Outer shell of the right thigh of a walking toy. An inner cover closes it at 18.9 mm from the robot's middle. Sizes below run outward from that middle; positions are from the hip axis, forward and up.

- Hip: 4 mm steel shaft, ending at 40 mm. The thigh rocks 12° each way on it.
- Knee, 40.5 mm below: a tapered pin, 4.64 mm at 19.3 and 4.98 mm at 33. Neighbours on the pin end at 19.1 and start again at 33.3, the outer one 11 mm across to 40.1 under a 12.6 mm cap.
- A crank turns above the hip, its eccentric coming down to 10 mm above the axis, out to 20 mm, and its cam to 13 mm above the axis, out to 26 mm. A steel fork on the cover, at 18.4 to 19.9 mm, leans 17° forward through the thigh's top and takes the eccentric between its prongs, 22 mm across.
- A link up to 6 mm wide, at 26.3 to 30.3, runs from the crank to behind the knee; two wires go with it.
- Two flat steel links, their eyes 6.8 mm across, share a pin 10 mm behind the knee, at 19.1 to 23.5. One runs up inside the thigh, at 19.3 to 20.8, to 10 mm behind the hip; the other runs down the shin.
- The cover's screws come from inside at (4.5, −26) and (8, −9.5), joint at 22.5.
- One leg carries 6 N, plus knocks.

150,000 a year.

The cover closes the inner side, so the shell is a deep tray open that way and needs no slides. It is ABS, 1.6 mm thick, with the outer edge rounded at about 4.8 mm at top, front and rear; along the bottom it draws in by only 0.6 mm.

A post stands on the outer wall at the hip. It starts at 32 mm and takes the shaft's end in a bore about 8 mm long. That gives the thigh a second bearing well outboard, so it doesn't hang from the cover alone. The knee's barrel runs from 19.3 to 33 mm, and its bore has the pin's own taper with 0.12 mm of play, so it bears along its whole length and still leaves the core.

Outside that barrel the shell's lower edge is notched, to 11.6 mm round the shin's knuckle and to 13.1 mm round the cap. The top is cut away for the crank, its fork and the link, and the lower rear for the links and wires. Two bosses take the cover's screws.

The model, in build123d:

```python
"""Right thigh shell."""

import math
from functools import cache
from build123d import *

WALL = 1.6
DRAFT = math.tan(math.radians(0.7))
LEFT, RIGHT = SIDES = 1, -1
SCREW_D = 2.2
SCREW_L = 6.5
PILOT, CLEARANCE, WELL, BOSS, CUP = 1.6, 2.4, 4.6, 4.6, 7.2
GRIP, SPIGOT = 1.5, 0.8
THIGH = 40.5
FORK_Y = (18.4, 19.9)
ECCENTRIC_ROOM = FORK_Y[1] + 1  # at its top front the shell begins here, clear of the eccentric in all its end float
HIP_SHAFT = (4, 80)
HIP_TUBE = 7.2


def spot(axis, p, h):
    """The point p of the plane across an axis, at h along it."""
    return Vector({"x": (h, p[0], p[1]), "y": (p[0], h, p[1]), "z": (p[0], p[1], h)}[axis])


def polar(r, angle, about=(0, 0)):
    return about[0] + r * math.cos(math.radians(angle)), about[1] + r * math.sin(math.radians(angle))


def rect(a0, a1, b0, b1, r=0):
    return [(a0, b0, r), (a1, b0, r), (a1, b1, r), (a0, b1, r)]


def inset(outline, by):
    """The outline of corners (a, b, radius) moved inward; by may give each side its own amount."""
    count, corners = len(outline), [Vector(p[0], p[1]) for p in outline]
    by = by if isinstance(by, list) else [by] * count
    hand = math.copysign(1, sum(corners[k - 1].cross(corners[k]).Z for k in range(count)))
    inward = [Vector(0, 0, hand).cross(corners[(k + 1) % count] - corners[k]).normalized() for k in range(count)]
    moved = []
    for k, p in enumerate(outline):
        m, n, d, e = inward[k - 1], inward[k], by[k - 1], by[k]
        turn, r = m.cross(n).Z, p[2] if len(p) > 2 else 0
        moved.append((p[0] + (d * n.Y - e * m.Y) / turn, p[1] + (e * m.X - d * n.X) / turn, r and max(r - math.copysign(1, turn * hand) * (d + e) / 2, 0.2)))
    return moved


def rim(axis, outline, h):
    """The outline as a wire at h, its corners rounded."""
    corners, ends, edges = [spot(axis, p, h) for p in outline], [], []
    for k, (p, c) in enumerate(zip(outline, corners)):
        a, b = (corners[k - 1] - c).normalized(), (corners[(k + 1) % len(corners)] - c).normalized()
        half, r = math.radians(a.get_angle(b)) / 2, p[2] if len(p) > 2 else 0
        ends.append((c + a * (r / math.tan(half)), c + (a + b).normalized() * (r / math.sin(half) - r), c + b * (r / math.tan(half)), r))
    for k, (start, middle, end, r) in enumerate(ends):
        edges += ([Edge.make_three_point_arc(start, middle, end)] if r else []) + [Edge.make_line(end, ends[(k + 1) % len(ends)][0])]
    return Wire(edges)


def prism(axis, outline, *levels):
    """The outline lofted through levels (h, inset)."""
    return Solid.make_loft([rim(axis, inset(outline, by), h) for h, by in levels], ruled=True)


def slab(axis, outline, root, tip, by=0.0):
    """A rib, pad or pocket that has the outline at its root and narrows by the draft to its tip."""
    return prism(axis, outline, (root, by), (tip, by + DRAFT * abs(tip - root)))


def plate(axis, outline, h0, h1):
    return Solid.extrude(Face(rim(axis, outline, h0)), spot(axis, (0, 0), h1 - h0))


def turned(axis, p, *steps):
    """A round feature through steps (h, diameter)."""
    points = [(steps[0][0], 0), *[s for s in steps if s[1]], (steps[-1][0], 0)]
    return Solid.revolve(Face(Wire.make_polygon([spot(axis, polar(d / 2, 50, p), h) for h, d in points])), 360, Axis(spot(axis, p, 0), spot(axis, (0, 0), 1)))


def post(axis, p, root, tip, d):
    """A drafted boss or core pin, d across at its tip."""
    return turned(axis, p, (root, d + 2 * DRAFT * abs(tip - root)), (tip, d))


def rod(axis, p, h0, h1, d):
    return turned(axis, p, (h0, d), (h1, d))


def dome(axis, p, base, top, d):
    """A spherical cap, d across at its base."""
    rise = top - base
    r = (d * d / 4 + rise * rise) / (2 * abs(rise))
    half = math.asin(d / 2 / r) / 2
    at = lambda s, h: spot(axis, polar(s, 50, p), h)
    arc = Edge.make_three_point_arc(at(d / 2, base), at(r * math.sin(half), top - math.copysign(r * (1 - math.cos(half)), rise)), at(0, top))
    return Solid.revolve(Face(Wire([arc, Edge.make_line(at(0, top), at(0, base)), Edge.make_line(at(0, base), at(d / 2, base))])), 360, Axis(at(0, 0), spot(axis, (0, 0), 1)))


def cut(*tools):
    add(list(tools), mode=Mode.SUBTRACT)


class Screw:
    """A tapping screw along an axis: its head bears at seat, its shank points way, and it clamps grip of the near piece."""

    def __init__(self, axis, p, seat, way, grip=GRIP):
        self.axis, self.p, self.seat, self.way, self.joint = axis, p, seat, way, seat + way * grip

    def place(self, side=LEFT):
        flip = lambda v: Vector(v.X, side * v.Y, v.Z)
        return Plane(flip(spot(self.axis, self.p, self.seat)), z_dir=flip(spot(self.axis, (0, 0), -self.way))).location

    def cup(self, root):
        return post(self.axis, self.p, root, self.joint + self.way * SPIGOT, CUP)

    def well(self, mouth):
        """The head's well, the clearance hole, and the socket that centres the boss."""
        wide, past = WELL + 2 * DRAFT * abs(self.seat - mouth), self.joint + self.way * (SPIGOT + 0.1)
        return turned(self.axis, self.p, (mouth, wide), (self.seat, WELL), (self.seat, CLEARANCE), (self.joint, CLEARANCE), (self.joint, BOSS + 0.15), (past, BOSS + 0.5))

    def hole(self):
        return rod(self.axis, self.p, self.seat - self.way * 0.5, self.joint + self.way * 0.5, CLEARANCE)

    def boss(self, root):
        return post(self.axis, self.p, root, self.joint, BOSS)

    def pilot(self, before=0.0):
        end, wide = self.seat + self.way * (SCREW_L + 0.7), PILOT + 2 * DRAFT * SCREW_L
        return turned(self.axis, self.p, (self.joint - self.way * (before + 0.01), SCREW_D), *[(self.joint, SCREW_D)] * bool(before), (self.joint + self.way * 0.3, wide), (end, PILOT))


CAP_STEM = 4.5


def cap_bore(p, tip, y0, y1, play=0.2):
    """The bore in which a cap's stem runs."""
    return turned("y", p, *[(y, CAP_STEM + play + 2 * DRAFT * (y - tip)) for y in (y0, y1)])


KNEE = (0, -THIGH)
THIGH_SEAM = 18.9
THIGH_OUT = 43.2
THIGH_ROUND = 4.8
THIGH_SIDE = [(15, 12.8, 12), (-14, 12.8, 12), (-19.5, -29.5), (-3, -38.6), (3, -38.6), (12.3, -35.3)]
KNEE_D, KNEE_CAP_D, KNEE_STACK = 11, 12.6, (16.8, 19.3, 33, 33.3, 40.2)
THIGH_SCREWS = [Screw("y", (4.5, -26), 21, 1), Screw("y", (8, -9.5), 21, 1)]
PIVOT_SCREW = Screw("y", (0, 0), 12, 1)
PIVOT_PLAY = 0.12


def thigh_skin(by=0.0):
    r, start = THIGH_ROUND - by, THIGH_OUT - THIGH_ROUND
    levels = [(start + r * math.sin(t), r * (1 - math.cos(t))) for t in map(math.radians, (2, 22, 42, 62, 82))]
    rims = [rim("y", inset(THIGH_SIDE, [by + 0.25 + d * share + DRAFT * (y - start) for share in (1, 1, 0.15, 0.15, 0.15, 1)]), y) for y, d in levels]
    return (Solid.make_loft([rim("y", inset(THIGH_SIDE, by), THIGH_SEAM - by), rims[0]], ruled=True) + Solid.make_loft(rims)).solid()


@cache
def make_thigh_shell_left():
    with BuildPart() as thigh:
        add(thigh_skin())
        cut(dome("y", (0.5, 0), THIGH_OUT + 0.01, THIGH_OUT - 0.6, 15))
        cut(thigh_skin(WALL) - post("y", KNEE, THIGH_OUT, 16, KNEE_D + 3.6))
        cut(turned("y", KNEE, (KNEE_STACK[2], KNEE_D + 0.6), (KNEE_STACK[4] - 0.3, KNEE_D + 0.8), (KNEE_STACK[4] - 0.3, KNEE_CAP_D + 0.5), (44, KNEE_CAP_D + 0.6)))
        add(post("y", KNEE, KNEE_STACK[1], KNEE_STACK[2], KNEE_D - 0.3))
        add([screw.boss(THIGH_OUT - 1) for screw in THIGH_SCREWS] + [post("y", (0, 0), THIGH_OUT - 1.3, 32, HIP_TUBE)])
        # ways for links, cam and wires
        cut(rod("y", KNEE, 18, KNEE_STACK[1], 17), slab("y", [(-5.9, -42), (-5.9, -39.6), (-4.8, -37), (-4.8, -30), (-14, -26), (-20, -28.4), (-20, -42)], 18, 31.5))
        cut(slab("y", rect(-11.5, 7, 6.5, 15), 18, 30.7), plate("y", rect(-10, 16, 5.6, 15), 18, ECCENTRIC_ROOM))
        cut(cap_bore(KNEE, PIVOT_SCREW.joint, 18, 34, PIVOT_PLAY), *[screw.pilot() for screw in THIGH_SCREWS])
        cut(turned("y", (0, 0), (31.9, HIP_SHAFT[0] + 1.3), (32.5, HIP_SHAFT[0] + 0.27), (HIP_SHAFT[1] / 2 + 0.15, HIP_SHAFT[0] + 0.08)))
    return thigh.part


left = make_thigh_shell_left()

with BuildPart() as right:
    add(left)
    mirror(about=Plane.XZ, mode=Mode.REPLACE)

result = right.part
```
